This part supports a thin steel shell directly under a TIG weld, draws heat from the seam, and takes the 200 A welding current away to a cable. It wears and must be replaceable.

Datum is the top of the steel ring that holds it. The ring is 72 mm across with a 30 mm bore, 10.5 mm deep, and a set screw in its side. The shell lies 15 mm above the datum, on a flat spot with a hole of 20 to 26 mm. Below, there is a 22 mm passage down to 76 mm, where a nut plate ends; the cable lug, for an M8 screw, must clear it.

A cone presses from above with 3,010 N. It tapers from 8 to 40 mm over 27 mm, and with no work in place it must centre itself in this part. Make 60 a year, plus spares.

Heat and current both ask for copper, turned from bar in one piece so that no joint lies between its head and the cable's lug. Nickel plating resists spatter and still conducts.

The head is 38 mm across and 15 mm high, with a 2 mm chamfer. That leaves a 34 mm flat, so even a 26 mm hole has a supporting ring 4 mm wide. The pressure on it is 3,010 / 377 mm² = 8 MPa.

A reamed 21 mm bore receives the cone. The cone lands on the lower edge of the 0.5 mm lead-in and its tip stops 11.5 mm down, above the bore's 15 mm depth.

The shank is 29.97 mm by 10 mm, so the head's shoulder takes the force and not the shank's end. A 20 mm stem goes down to 80 mm, 4 mm past the nut plate, and ends in an M8 thread 19 mm deep. At 200 A the solid stem carries 0.64 A/mm².

The model, in CadQuery:

```python
"""Die insert."""

import math
import cadquery as cq

EDGE = 0.5  # lead-in chamfer of bores, spigots and shaft ends
SLIP = 0.03
PITCH = 1.25  # ISO 261 coarse, M8

INSERT_D = 38
INSERT_H = 15
DIE_SEAT = 30
INSERT_SHANK = 10
INSERT_BORE = 21
STEM_D = 20
STEM_L = 80
TAP_D = 8
TAP_DEPTH = 19


def turn(points):
    """Revolves a profile of (radius, z) about z."""
    return cq.Workplane("XZ").polyline(points).close().revolve(360, (0, 0, 0), (0, 1, 0))


def point(r):
    """Length of a drill's tip."""
    return r * math.tan(math.radians(20))  # a 140 degree point


stem_r = STEM_D / 2
seat_r = (DIE_SEAT - SLIP) / 2
insert_r = INSERT_D / 2

body = turn([
    (0, -STEM_L),
    (stem_r - EDGE, -STEM_L),
    (stem_r, -STEM_L + EDGE),
    (stem_r, -INSERT_SHANK),
    (seat_r - EDGE, -INSERT_SHANK),
    (seat_r, -INSERT_SHANK + EDGE),
    (seat_r, 0),
    (insert_r - EDGE, 0),
    (insert_r, EDGE),
    (insert_r, INSERT_H - 2),
    (insert_r - 2, INSERT_H),
    (0, INSERT_H),
])

# a blind hole's drilling runs on under a tap or reamer
bore_r = INSERT_BORE / 2
bore_core = (INSERT_BORE - 0.2) / 2
bore = turn([
    (0, INSERT_H),
    (bore_r + EDGE, INSERT_H),
    (bore_r, INSERT_H - EDGE),
    (bore_r, 0),
    (bore_core, 0),
    (bore_core, -1),
    (0, -1 - point(bore_core)),
])

tap_r = TAP_D / 2
tap_core = round(TAP_D - PITCH + 0.01, 1) / 2
tap_end = -STEM_L + TAP_DEPTH
drill_end = tap_end + 3 * PITCH
tap = turn([
    (0, -STEM_L),
    (tap_r, -STEM_L),
    (tap_r, tap_end),
    (tap_core, tap_end),
    (tap_core, drill_end),
    (0, drill_end + point(tap_core)),
])

result = body.cut(bore).cut(tap)
```
